The top ring of a steam vessel holds the lid's gasket and eight swing bolts, and hangs the vessel on its cabinet. Datum: its underside and the vessel's axis.

- Shell: 350 mm bore, 354 mm outside, entering 10 mm from below.
- Gasket: 9.5 mm high. Its dovetail foot, 6 mm high, spans radius 182 to 191.25 mm at the neck and 1.5 mm more each way at the base. The shut lid's face, at height 34 mm, must squeeze it by 1.5 mm.
- Bolts: pivots at radius 228, height 10 mm, at 22.5° and every 45°. Eyes 20 mm across, 14 wide, bored 10. They swing outward by 107.5°; each pulls 4 kN.
- Deck: 3 mm below. Four M6 screws enter by 10 mm at radius 201.5 mm, at 45° and every 90°; no spill may pass them.
- A hinge bracket joins the rear side at radius 210 mm.
- Steam at 0.24 MPa, 134 °C; no rust.
- 2,000 a year, at low cost.

Milled from plate, this ring would start as 464 x 464 x 32 mm, a 54 kg blank, and most of it would become chips. At 2,000 a year a pattern pays, so it is sand-cast in stainless 304 with its eight forks; only the working faces are turned and drilled.

The forks are 17 mm wide at the top, 1.5 mm clear of each side of the bolt's eye, and widen downward with 1° of draft. At 15 mm, half a millimetre clear of each side, they would be too tight: sand casting can miss such a width by 1 mm or more, and a narrow fork would jam the 14 mm eye. Where the fork begins, 12 mm inside the pivot, bending is 4,000 x 12 / (2 x 10 x 24² / 6) = 25 MPa, which is low. With pivots 10 mm up, the eyes don't reach below the underside and clear the deck.

The gasket's groove is 6 mm deep in a rim 32 mm high. Its floor is at 26, which leaves 8 mm for the 9.5 mm gasket. The foot presses on the outer wall and has 1 mm free at the inner one, where steam enters and pushes it home.

The M6 holes are blind, so no spill can run through them.

The part in CadQuery (millimetres):

```python
"""Flange."""

from math import asin, cos, degrees, radians, sin, sqrt, tan
import cadquery as cq

BORE = 350
WALL = 2
RING_D = 420
FLANGE_H = 24
RIM_D = 396
RIM_H = 8
SHELL_SEAT = 10
WELD_GAP, DRAFT = 0.3, 1
GROOVE_R, GROOVE_W, GROOVE_DEPTH, DOVETAIL = 186, 10, 6, 1.5  # middle, mouth, depth, and undercut of each wall
MOUNT_R, MOUNT_DEPTH = 201.5, 12  # screws under the flange
BOLT_R = 228
PIVOT_H = 10
BOLT_ANGLES = [22.5 + 45 * k for k in range(8)]
LUG_W, LUG_TIP, LUG_ROUND, LUG_ROOT = 38, 243, 4, 8
FORK_W = 17  # at the top; as cast, it must clear an eye 14 wide
FORK_ROOT = 216
FORK_ROUND = 3
PIN_HOLE = 10


def polar(r, angle):
    return (r * cos(radians(angle)), r * sin(radians(angle)))


def lugged_disc(z, inset=0):
    """The outline of the disc with its forked lugs at height z, drawn in by the inset."""
    ring, tip, side = RING_D / 2 - inset, LUG_TIP - inset, LUG_W / 2 - inset
    fork, floor = FORK_W / 2 + inset, FORK_ROOT - inset
    tip_r, root_r, fork_r = LUG_ROUND - inset, LUG_ROOT + inset, FORK_ROUND + inset
    k = 1 - sqrt(0.5)  # from a corner to the middle of its rounding, per radius

    # the rounding between disc and lug
    root_angle = degrees(asin((side + root_r) / (ring + root_r)))
    root_x = (ring + root_r) * cos(radians(root_angle))
    dx, dy = polar(root_r, (270 - root_angle) / 2)
    root_mid = (root_x + dx, side + root_r - dy)

    wire = cq.Workplane("XY", origin=(0, 0, z)).moveTo(*polar(ring, BOLT_ANGLES[0] - root_angle))
    for angle in BOLT_ANGLES:
        c, s = cos(radians(angle)), sin(radians(angle))

        def at(x, y):
            return (x * c - y * s, x * s + y * c)

        wire = (
            wire.threePointArc(at(root_mid[0], -root_mid[1]), at(root_x, -side))
            .lineTo(*at(tip - tip_r, -side))
            .threePointArc(at(tip - k * tip_r, -side + k * tip_r), at(tip, -side + tip_r))
            .lineTo(*at(tip, -fork))
            .lineTo(*at(floor + fork_r, -fork))
            .threePointArc(at(floor + k * fork_r, -fork + k * fork_r), at(floor, -fork + fork_r))
            .lineTo(*at(floor, fork - fork_r))
            .threePointArc(at(floor + k * fork_r, fork - k * fork_r), at(floor + fork_r, fork))
            .lineTo(*at(tip, fork))
            .lineTo(*at(tip, side - tip_r))
            .threePointArc(at(tip - k * tip_r, side - k * tip_r), at(tip - tip_r, side))
            .lineTo(*at(root_x, side))
            .threePointArc(at(*root_mid), polar(ring, angle + root_angle))
            .threePointArc(polar(ring, angle + 22.5), polar(ring, angle + 45 - root_angle))
        )
    return wire.close().val()


def flange_casting():
    """Without its bore; it parts at the top of the lugs."""
    disc = cq.Solid.makeLoft(
        [lugged_disc(0, FLANGE_H * tan(radians(DRAFT))), lugged_disc(FLANGE_H)], True
    )
    rim = cq.Workplane("XY", origin=(0, 0, FLANGE_H)).circle(RIM_D / 2).extrude(RIM_H, taper=DRAFT)
    return (
        cq.Workplane(obj=disc)
        .union(rim)
        .edges("%CIRCLE")
        .filter(lambda e: abs(e.radius() - RIM_D / 2) < 0.01)
        .fillet(3)
    )


def dovetail(inner, outer):
    """The corners, as radius and height, of the gasket's groove or foot between the two radii of its mouth."""
    return [(inner - DOVETAIL, 0), (outer + DOVETAIL, 0), (outer, GROOVE_DEPTH), (inner, GROOVE_DEPTH)]


GROOVE = [(r, z + FLANGE_H + RIM_H - GROOVE_DEPTH) for r, z in dovetail(GROOVE_R - GROOVE_W / 2, GROOVE_R + GROOVE_W / 2)]

bore = cq.Workplane("XY").circle(BORE / 2).extrude(FLANGE_H + RIM_H)
seat = cq.Workplane("XY").circle((BORE + 2 * WALL + WELD_GAP) / 2).extrude(SHELL_SEAT)
groove = cq.Workplane("XZ").polyline(GROOVE).close().revolve(360, (0, 0, 0), (0, 1, 0))
part = flange_casting().cut(bore).cut(seat).cut(groove)

pin = cq.Workplane("XZ").center(BOLT_R, PIVOT_H).circle(PIN_HOLE / 2).extrude(LUG_W, both=True)
for angle in BOLT_ANGLES:
    part = part.cut(pin.rotate((0, 0, 0), (0, 0, 1), angle))

for d, depth in ((6, MOUNT_DEPTH), (5, MOUNT_DEPTH + 3)):
    part = part.cut(cq.Workplane("XY").polarArray(MOUNT_R, 45, 360, 4).circle(d / 2).extrude(depth))

result = part
```
